The part that touches the button: a small exchangeable foot under the arm of an indoor button pusher. It takes 10 N along its axis, 15 N at most, and must not fall out when the arm lifts.

Measure from the foot's axis at the arm's flat underside. The arm has a T-groove open to one side, whose mouth is 3.5 mm from the axis; its inner end is a half circle round the axis. The groove is 4.6 mm wide from 0.8 to 1.9 mm above the underside, with a neck 3.25 mm wide below that. These are its sizes at the axis; towards the mouth each side opens by 0.5° of draft, to a width of 4.66 mm. The contact face must lie between 7.3 and 10.3 mm below the underside, to reach low buttons and clear high ones. Make 200,000 a year, to be pushed in by hand without glue.

Nothing here is highly loaded: 15 N on a 3.1 mm stem is 2 MPa. ABS, moulded and parted along the stem, is enough. The foot is 6.2 mm across to spread the push on the button, and its face lies 8.3 mm below the arm, inside the range asked for.

The head is 0.95 mm thick and lies against the groove's roof, so the push goes straight into the arm. The 0.15 mm of play is left below it. Its inner end is round like the groove's.

A plain head that moulds a little small would drop out. Two crush ribs, 0.3 mm high, stand out 0.085 mm on each side and grip the groove's flanks, 0.16 to 0.18 mm tight in all, with a ramp to start them. The head ends 3.3 mm from the axis, just inside the arm's side.

The part in CadQuery (millimetres):

```python
"""Tip. The origin lies on the stem's axis, level with the arm's underside."""

import cadquery as cq

KEY_W, KEY_T, KEY_END = 4.6, 0.95, 3.3  # the tips' flat head
KEY_LIP = 0.8
KEY_GRIP, KEY_PLAY = 0.03, 0.15  # the head is snug across its width and free in height
CRUSH_BITE, CRUSH_W, CRUSH_RAMP, CRUSH_END = 0.1, 0.3, 1.0, 2.2  # two ribs, 0.16 to 0.18 tight in the drafted groove, hold a head that moulds small
STEM_D, STEM_L, STEM_BLEND, FOOT_D, FOOT_T = 3.1, 6.7, 0.3, 6.2, 1.6


def key_outline(width, end, z=0):
    """A tip's head or neck from above: round at the inner end, square at the outer."""
    return (
        cq.Workplane("XY", origin=(0, 0, z))
        .moveTo(0, width / 2)
        .lineTo(end, width / 2)
        .lineTo(end, -width / 2)
        .lineTo(0, -width / 2)
        .threePointArc((-width / 2, 0), (0, width / 2))
        .close()
    )


tip = (
    cq.Workplane("XY", origin=(0, 0, -STEM_L))
    .circle(FOOT_D / 2)
    .extrude(-FOOT_T)
    .edges("%CIRCLE")
    .fillet(0.2)
)
tip = tip.union(cq.Workplane("XY").circle(STEM_D / 2).extrude(-STEM_L))
tip = tip.edges(
    cq.selectors.BoxSelector(
        (-STEM_D / 2 - 0.1, -STEM_D / 2 - 0.1, -STEM_L - 0.1),
        (STEM_D / 2 + 0.1, STEM_D / 2 + 0.1, -STEM_L + 0.1),
        boundingbox=True,
    )
).fillet(STEM_BLEND)
tip = tip.union(key_outline(STEM_D, KEY_END).extrude(KEY_LIP + KEY_PLAY))
tip = tip.union(key_outline(KEY_W + KEY_GRIP, KEY_END, KEY_LIP + KEY_PLAY).extrude(KEY_T))

flank, crest = KEY_W / 2, KEY_W / 2 + CRUSH_BITE
ribs = (  # crush ribs, each with a ramp
    cq.Workplane("XY", origin=(0, 0, KEY_LIP + KEY_PLAY + KEY_T / 2))
    .polyline([(0, flank), (0, -flank), (CRUSH_RAMP, -crest), (CRUSH_END, -crest), (CRUSH_END, crest), (CRUSH_RAMP, crest)])
    .close()
    .extrude(CRUSH_W / 2, both=True)
)

result = tip.union(ribs)
```
